Each end of a driverless vehicle has a pressure-sensitive rubber edge. This part holds it to the chassis. Angles are from the vehicle's centre line, about the centre of the edge's curve; heights are from the floor.

- The edge's back is curved to 800 mm radius. It is 48 mm high, centred at 76 mm, and reaches 17.3 degrees each way. It takes M5 screws from behind at 0 and ±13 degrees, and its lead leaves at 4.3 degrees, to the left as one looks out from the vehicle.
- Chassis lugs stand behind at ±6.5 and ±18.2 degrees. Their flat faces are 26 mm wide and lie 3.15 mm behind the edge's back, at 796.85 mm radius. The outer two have M4 threads at 52 and 82 mm high.
- The room is 544 mm wide between the side plates, and from 35 to 115 mm high.
- A knock at full speed presses with about 2900 N, spread along the edge.
- The edge and this part must come off together from the front.

Yearly need: 200.

A plain curved strip does this job: 3.04 mm S235, laser-cut flat with all its holes and then rolled to 800 mm outside radius.

It reaches 19.8 degrees each way, which makes it 542 mm across and leaves 1 mm to each side plate. The rubber ends at 17.3 degrees, so the lug screws at 18.2 degrees stay in reach from the front with the edge in place.

The strip is 78 mm high, nearly all the room there is, for stiffness. The knock is 2900 / 490 = 5.9 N/mm. Over the widest gap between lugs, 182 mm, a simple beam would see 5.9 x 182² / 8 = 24.4 N m, or 218 MPa on the 112 mm³ beside the middle screw hole. That is under the yield of 235, but not by much, so the strip relies on touching the inner lugs as well as the outer ones.

A 12 mm hole passes the lead.

The part in CadQuery (millimetres):

```python
"""Bumper carrier."""

import cadquery as cq

FRAME = 3.04
CLEAR = {3: 3.4, 4: 4.5, 5: 5.5, 6: 6.6, 8: 9, 10: 11}
BUMPER_Z = 76
BUMPER_SCREWS = (-13, 0, 13)
CARRIER_R, CARRIER_ANGLE, CARRIER_Z, LUG_ANGLE, LUG_SCREWS = 800, 19.8, (36, 114), 18.2, (52, 82)


def holes(diameter, heights, angle):
    """Cutters through the carrier at an angle about its centre."""
    return (
        cq.Workplane("XZ", origin=(0, CARRIER_R + 1, 0))
        .pushPoints([(0, z) for z in heights])
        .circle(diameter / 2)
        .extrude(11)
        .rotate((0, 0, 0), (0, 0, 1), angle)
    )


# about the centre of its curve
part = (
    cq.Workplane("YZ")
    .moveTo(CARRIER_R - FRAME, CARRIER_Z[0])
    .lineTo(CARRIER_R, CARRIER_Z[0])
    .lineTo(CARRIER_R, CARRIER_Z[1])
    .lineTo(CARRIER_R - FRAME, CARRIER_Z[1])
    .close()
    .revolve(2 * CARRIER_ANGLE, (0, 0, 0), (0, 1, 0))
    .rotate((0, 0, 0), (0, 0, 1), -CARRIER_ANGLE)
)
for s in (-1, 1):
    part = part.cut(holes(CLEAR[4], LUG_SCREWS, s * LUG_ANGLE))
for angle in BUMPER_SCREWS:
    part = part.cut(holes(CLEAR[5], [BUMPER_Z], angle))
part = part.cut(holes(12, [BUMPER_Z], 4.3))  # the safety edge's lead

result = part
```
